The upper core clamp of a dry-type transformer holds each coil down through two struts, at front and back, with about 250 N on each. Measured outward from the limb's axis, the clamp's flange is flat from 60 to 94 mm and lies 105 mm above the coil, with a rubber pad squeezed to 6.5 mm beneath it, while the coil's four end collars lie between 57.5 and 120 mm. A pin 4 mm in diameter and 20 mm long, 77 mm out, must keep strut and pad under the flange; sleeved leads rise 7.5 mm to the right and 9 mm to the left of the strut's middle plane, hot air leaves the coil through ducts about 60 mm wide or more, the windings average up to 190 °C, and the yearly need is 2,400.

A short flange has to press on a much deeper coil end, so the strut widens downward. Its head is 34 mm deep, like the flat of the flange. Its foot is 61 mm deep and reaches all four collars. With the pad's 6.5 mm taken off, it stands 98.5 mm high.

Beyond the head the top edge slopes from 45 mm high to 10 mm at the toe, as the bending moment falls to nothing there. With half the load at the tip, the worst section lies 7.7 mm from it, where the strut is 20 mm high: 125 × 7.7 / (12 × 20² / 6) = 1.2 MPa.

Strength therefore doesn't set the thickness. At 12 mm the strut passes between the leads, with 1.5 mm to spare on the closer side, and covers only a fifth of the narrowest duct.

I rout the outline from pultruded glass plate of a 220 °C electrical grade, which insulates and stays stiff when hot. The pin's hole is drilled 4.1 mm wide and 8 mm deep, which leaves 12 mm of pin to pass through pad and flange.

The model, in OpenSCAD:

```openscad
// Upper block. Spreads the upper clamp's pressure over all four collars.
// The origin is on the coil's top, at the middle of the foot's inner edge, 60 mm out from the limb's axis; -y points outward.

$fn = 96;

CORE_Z = 110;
LIMB_W = 60;
STACK = 105;
WINDOW_H = 228;
LOWER_YOKE_Z = CORE_Z + LIMB_W / 2;
UPPER_YOKE_Z = LOWER_YOKE_Z + WINDOW_H + LIMB_W;
WINDOW_Z = (LOWER_YOKE_Z + UPPER_YOKE_Z) / 2;
CLAMP_T = 3;
CLAMP_FLANGE = 40;
CLAMP_RISE = 72;  // from the yoke's middle to the top of the upper clamp
BOARD_T = 1.5;
CLAMP_Y = STACK / 2 + BOARD_T;  // inner face of the webs
CLAMP_TOP = UPPER_YOKE_Z + CLAMP_RISE;
COIL_H = 216;
BLOCK_Y = 60;
BLOCK_L = 61;
UPPER_BLOCK_W = 12;
BLOCK_TOE = 10;
BLOCK_SHOULDER = 45;
BLOCK_HEAD = CLAMP_Y + CLAMP_FLANGE - BLOCK_Y;
COIL_PAD_T = 8;
COIL_PAD_SQUEEZE = 1.5;
PIN_IN = 8;
PIN_HOLE = 4.1;
COIL_Z = WINDOW_Z - COIL_H / 2;
COIL_TOP = COIL_Z + COIL_H;
BLOCK_TOP = CLAMP_TOP - CLAMP_T - COIL_PAD_T + COIL_PAD_SQUEEZE;

height = BLOCK_TOP - COIL_TOP;
eps = 0.01;

module block() {
    difference() {
        rotate([90, 0, 90])
            linear_extrude(UPPER_BLOCK_W, center = true)
                polygon([
                    [0, 0],
                    [0, height],
                    [-BLOCK_HEAD, height],
                    [-BLOCK_HEAD, BLOCK_SHOULDER],
                    [-BLOCK_L, BLOCK_TOE],
                    [-BLOCK_L, 0]
                ]);
        translate([0, -BLOCK_HEAD / 2, height - PIN_IN])
            cylinder(d = PIN_HOLE, h = PIN_IN + eps);
    }
}

block();
```
